On a mandolin, this piece carries the strings over the top and passes their vibration to it. Its datum is the line where the sounding strings leave it, 331.5 mm from the nut. Four pairs lie 11.6 mm apart, with 2.6 mm between the strings of a pair. From bass to treble they are 0.81, 0.53, 0.33 and 0.23 mm thick, and their undersides are 8.3, 8.1, 7.7 and 7.5 mm above the top.

Toward the nut the strings fall by about half a degree, toward the tail by nearly 9. Together they press down with 76 N; design for 90. The top is flat across, and flat lengthwise from 2.8 mm behind the datum forward. The owner must be able to shift the piece by hand to correct the octave, and strings must slide over it while tuning. 300 a year, used indoors.

Since it has to be shifted by hand, the bridge stands loose and the strings hold it. It must not tip. The string forces lean slightly toward the nut, so I lean the front face back and let the foot reach 3.2 mm ahead of the datum and 2.8 mm behind. The load then meets the 6 mm foot within half a millimetre of its middle.

Rosewood is hard enough for the notches. The foot is 103 mm long, which spreads 90 N to 0.15 MPa on the soft top. Only the middle 62 mm rises to the full 8.7 mm. Beyond it, scoops run down to wings 2 mm high, which saves moving mass.

The crest is 1.4 mm wide. Its notches have round bottoms at least 0.1 mm wider than the string, and their floors curve down toward the tail so the strings slide. A strip is ripped to the section, then wings and notches are routed in one setting.

The model, in CadQuery:

```python
"""Bridge. It stands loose under the strings, and is slid until the octave is true. Its crest begins at y = 0."""

import math
import cadquery as cq

BOARD_T = 4
FRET_H = 3
SLOT_DEEP = 2
BRIDGE_L, BRIDGE_W, BRIDGE_H, BRIDGE_END_H = 103, 6, 8.7, 2
CREST_L, CREST_W, BRIDGE_SCOOP = 62, 1.4, 15
BRIDGE_TOE = 3.2  # the front face leans back, so that the strings' thrust meets the middle of the foot
GAUGES = (0.81, 0.53, 0.33, 0.23)  # G, D, A and E of a light loop-end set
COURSE_BRIDGE = 11.6
PAIR = 2.6
ACTIONS, ACTION_NUT = (1.7, 1.6, 1.4, 1.3), 0.1  # each pair over fret 12, and the nut's notches over the frets' level
NOTCH_W, NOTCH_PLAY, NOTCH_FALL, NOTCH_RAMP = 0.8, 0.1, 5, 24  # least width, play, and the floor's first slope and radius
COURSES = [k - 1.5 for k in range(4)]
FRET_LEVEL = BOARD_T - SLOT_DEEP + FRET_H
BRIDGE_NOTCHES = [(d, c * COURSE_BRIDGE + s * PAIR / 2, FRET_LEVEL + 2 * action - ACTION_NUT) for d, c, action in zip(GAUGES, COURSES, ACTIONS) for s in (-1, 1)]


def notch_width(d):
    return max(NOTCH_W, d + NOTCH_PLAY)


def ramp(way):
    """The centre of a notch's floor, from the place where the sounding string leaves it. The floor curves down toward this way of y."""
    fall = math.radians(NOTCH_FALL)
    return -NOTCH_RAMP * math.cos(fall), way * NOTCH_RAMP * math.sin(fall)  # up and out of the XZ workplane


def notches(places, way):
    """Round-bottomed, so that the strings slide, and curved, so that they lie along the floor."""
    up, out = ramp(way)
    cuts = cq.Workplane()
    for d, x, height in places:
        cuts = cuts.union(
            cq.Workplane("XZ", origin=(x, 0, height))
            .moveTo(0, 3 * NOTCH_W / 2)
            .slot2D(3 * NOTCH_W, notch_width(d), 90)
            .revolve(360, (0, up, out), (1, up, out))
        )
    return cuts


def bridge_section():
    heel = BRIDGE_TOE - BRIDGE_W
    return [(heel, 0), (BRIDGE_TOE, 0), (BRIDGE_TOE, BRIDGE_END_H), (0, BRIDGE_H), (-CREST_W, BRIDGE_H), (heel, BRIDGE_END_H)]


bridge = (
    cq.Workplane("XZ")
    .moveTo(0, 0)
    .lineTo(BRIDGE_L / 2, 0)
    .lineTo(BRIDGE_L / 2, BRIDGE_END_H)
    .lineTo(CREST_L / 2 + BRIDGE_SCOOP, BRIDGE_END_H)
    .tangentArcPoint((CREST_L / 2, BRIDGE_H), relative=False)
    .lineTo(0, BRIDGE_H)
    .close()
    .extrude(BRIDGE_W, both=True)
    .mirror("YZ", union=True)
    .intersect(cq.Workplane("YZ").polyline(bridge_section()).close().extrude(BRIDGE_L, both=True))
    .cut(notches(BRIDGE_NOTCHES, -1))
)

result = bridge
```
